When a pallet truck's forks rise, a short link on each side holds one end of a lever down, and the lever then lifts the fork tips. Design the link.

The lower pin is fixed in the chassis. The upper pin, in the lever, stands 68 mm above it and 5 mm further back, which makes 68.2 mm between centres; this distance sets the tips' height. Both pins are hardened, 20 mm, and each sits in a fork-shaped joint 26.4 mm wide inside. The base plate's top is 24 mm below the lower pin's centre.

Pull at full load is 5.4 kN. The link itself sways about 5° either way, while the lever turns through 41° on the upper pin. It works close to the floor, in dust, and can't be greased. Quantity: 600 a year.

Nothing here is highly loaded, so the joint's width and the bushes set the sizes. A single 25.4 mm plate fills the 26.4 mm joint with 0.5 mm each side. That keeps the link upright without washers.

It is flame-cut from S355 and then zinc-plated. The two eyes have 19 mm radii and straight flanks between them. Below the lower pin that leaves 5 mm to the base plate.

No grease means dry, PTFE-lined bushes. The eyes are reamed to 22 mm for bushes 20 mm long, which see 5,400/(20 x 20) = 13.5 MPa. The eye's weakest section is (38 - 22) x 25.4 = 406 mm², so 13 MPa.

Reaming both eyes to the 68.2 mm pitch after cutting matters more than the outline. An error there changes the height of the fork tip.

CAD program (CadQuery, mm):

```python
"""Lift link, laid flat: the lower pin's eye is at the origin, the upper pin's on +x.

LEVER_AT and LUG_AT are places in the truck, as (back, up) with the forks down; LEVER_ARM runs from LEVER_AT to the upper pin.
"""

import cadquery as cq

T25 = 25.4
LEVER_AT = (18, 90)
LEVER_ARM = (-159, 60)
LUG_AT = (-146, 82)
PIN_BUSH_D = 22

ARM_PIN = cq.Vector(0, *LEVER_AT) + cq.Vector(0, *LEVER_ARM)
LUG_PIN = cq.Vector(0, *LUG_AT)
LINK_L = (ARM_PIN - LUG_PIN).Length

link = (
    cq.Workplane("XY")
    .center(LINK_L / 2, 0)
    .slot2D(LINK_L + 2 * 19, 2 * 19)
    .pushPoints([(-LINK_L / 2, 0), (LINK_L / 2, 0)])
    .circle(PIN_BUSH_D / 2)
    .extrude(T25)
)

result = link
```
